Eight identical posts hold the lid of a quadcopter 25 mm above its deck; 16,000 are needed a year.

- Datum: the post's lower face, axis upright. The deck bears on this face and the lid on the face 25 mm above.
- An M3 screw enters each end on the axis, 5 to 6 mm deep, tightened to at most 1 kN.
- The lid carries a battery that presses with 114 N in all at full thrust without payload.
- Wires pass close by, so the post should be slim and without sharp edges.
- Two of the eight also carry a soft moulded holder, which is made to suit the post's outside.
- Outdoor use, lowest practical mass.

Even if only four posts carry the battery, each takes just 29 N, so the screws set the size. A 5 mm round bar leaves a 1 mm wall round an M3 thread. That is 12.6 mm² at the thread's full diameter, and 1 kN puts 80 MPa on it, well within 6061-T6.

Turning from bar suits 16,000 plain round pieces. Both ends are the same, so the post can't be fitted upside down. Each has 8 mm of full thread in a hole drilled 10 mm deep. The screw never bottoms, and 5 mm stays solid in the middle. A 0.2 mm chamfer takes the edge off each end while keeping most of the face to bear on the plates. There are no spanner flats: the post stays round for the soft holder, and must be gripped when a screw is tight.

CAD program (OpenSCAD, mm):

```openscad
/* Standoff. */

$fn = 96;

inside_h = 25;
standoff_d = 5;
standoff_edge = 0.2;
standoff_thread = 8;
standoff_drill = 10;
eps = 0.01;

module body() {
    hull() {
        cylinder(d = standoff_d - 2 * standoff_edge, h = inside_h);
        translate([0, 0, standoff_edge])
            cylinder(d = standoff_d, h = inside_h - 2 * standoff_edge);
    }
}

module threaded_hole() {
    translate([0, 0, -eps])
        cylinder(r = 1.5, h = standoff_thread + eps);  // M3
    cylinder(r = 1.25, h = standoff_drill);
}

difference() {
    body();
    threaded_hole();
    translate([0, 0, inside_h])
        rotate([180, 0, 0])
            threaded_hole();
}
```
